Eight cables leave a turning drum and roll as a flat loop when a vehicle steers. They need a housing that guides the loop and grips its fixed end.

Datum: the steering axis and the top of the sheet on which the loop slides; y points astern.
- The drum has a radius of 78 mm, is 16 mm high and turns 93° each way.
- The cables lie two high in four lanes, of 5, 5, 8 and 8 mm cable. They return ahead at x = -85.5, -92, -100 and -109.5, and must be fixed by y = 0.
- The rolling loop reaches y = 210.
- The sheet is 3 mm plastic on a steel bridge. M4 threads in the steel lie at (91, 100), (91, 0), (0, -91) and (-112, -66).
- A lowered deck comes down to 22 mm above the sheet, with lower tubes beyond x = ±124 and y = 228.
- Pull per cable: 20 N. Yearly need: 60.

The brief asks for wall, roof and cable grip in 22 mm of height. One printed PA12 part combines them; a mould this size would not pay at 60 a year.

The inside is 17 mm high. Two 8 mm cables take 16, so they can't climb over each other. The 5 mm pairs are only 10 high and have more room; whether they stay in their layers has to be tried. A 2 mm roof brings the top to 19 mm, 3 under the lowered deck. The wall runs 1.5 mm outside the drum and ends at y = 213, 3 beyond the loop's farthest reach.

The fixed end is a comb 14 mm long. Its slots are 0.4 mm narrower than the cables and grip them. The 20 N hold needs a pull test. Ahead of the comb the wall is open for the cables, and the roof runs on over them.

Four lugs, 4 mm high, have 6.3 mm holes for steel sleeves that stand on the bridge. The sleeves take the M4 screws' clamp, so the nylon can't creep and loosen them. Three lugs stand outside the wall, open from above. The fourth, at (-112, -66), stands in the wall's end under the roof, and a 9 mm hole lets its screw in.

In the plain 2 mm wall, that hole would leave only 0.5 mm beside it, which breaks easily. So a 14 mm round runs from this lug up to the roof's top, which leaves 2.5 mm round the hole. It stays 5 mm clear of the lowered deck's tube, and of the cables, which bend toward the middle ahead of the comb.

The model, in build123d:

```python
"""Loop cover. Its wall guides the loop, its roof keeps the cables in their two layers and off the deck, and its comb grips their fixed end."""

from build123d import *

GRIP_SQUEEZE = 0.4
LANES = (5, 45.5), (5, 52), (8, 60), (8, 69.5)  # the drive unit's cables lie two high: their diameter, and their radius round the drum, 7.5 diameters or more
RETURN_SHIFT = 40
COMB_L = 14
DRUM_R = 78
CORE_R = 42
LOOP_H = 17
COVER_T = 2
COVER_LUG_H = 4
LIMITER_D = 6
LIMITER_HOLE = LIMITER_D + 0.3
LOOP_R, LOOP_X, LOOP_END, LOOP_CORNER = DRUM_R + 1.5, -115, 213, 80  # the room in which the loop rolls
COVER_BOLTS = [(91, 100), (91, 0), (0, -91), (-112, -66)]


def outline(points, plane=Plane.XY):
    """A sketch through (u, v) or (u, v, corner radius)."""
    with BuildSketch(plane) as sketch:
        Polygon(*[p[:2] for p in points], align=None)
        for p in points:
            if len(p) > 2:
                fillet(sketch.vertices().sort_by_distance((p[0], p[1], 0))[0], p[2])
    return sketch.sketch


def holes(d, spots, plane=Plane.XY, depth=None):
    """Holes at (u, v) of a plane: right through, or so deep against its normal."""
    with Locations(*[plane.location * Pos(u, v, -depth / 2 if depth else 0) for u, v in spots]):
        Cylinder(d / 2, depth or 4000, mode=Mode.SUBTRACT)


def loop_plan(grow, start):
    """The room of the cables' loop, so much larger. On the left, where they leave it, it begins at y = start."""
    left, right, end, corner = LOOP_X - grow, LOOP_R + grow, LOOP_END + grow, LOOP_CORNER + grow
    with BuildSketch() as plan:
        Circle(right)
        add(outline([(left, start), (-CORE_R, start), (-CORE_R, 0), (right, 0), (right, end, corner), (left, end, corner)]))
    return plan.sketch


start = COVER_BOLTS[-1][1] - 4
with BuildPart() as p:
    extrude(loop_plan(COVER_T, start), LOOP_H + COVER_T)
    extrude(loop_plan(0, 0), LOOP_H, mode=Mode.SUBTRACT)
    with BuildSketch():  # the way out
        add(outline([(LOOP_X, start), (0, start), (0, -COMB_L), (LOOP_X, -COMB_L)]))
        Circle(LOOP_R + COVER_T, mode=Mode.SUBTRACT)
        for d, r in LANES:
            with Locations((-r - RETURN_SHIFT, -COMB_L / 2)):
                Rectangle(d - GRIP_SQUEEZE, COMB_L)
    extrude(amount=LOOP_H, mode=Mode.SUBTRACT)
    with BuildSketch() as lugs:
        with Locations(*COVER_BOLTS):
            Circle(7)
        for at, toward_wall in zip(COVER_BOLTS, (180, 180, 90)):  # the last lug stands in the wall's end
            with Locations(Pos(*at) * Rot(0, 0, toward_wall) * Pos(6, 0)):
                Rectangle(12, 14)
        add(loop_plan(0, 0), mode=Mode.SUBTRACT)
    extrude(lugs.sketch, COVER_LUG_H)
    with Locations((*COVER_BOLTS[-1], (LOOP_H + COVER_T) / 2)):  # the last lug's round runs up to the roof's top, as the wall is too thin for the screw's hole
        Cylinder(7, LOOP_H + COVER_T)
    holes(9, COVER_BOLTS, Plane.XY.offset(LOOP_H + COVER_T), LOOP_H + COVER_T - COVER_LUG_H)
    holes(LIMITER_HOLE, COVER_BOLTS)

result = p.part
```
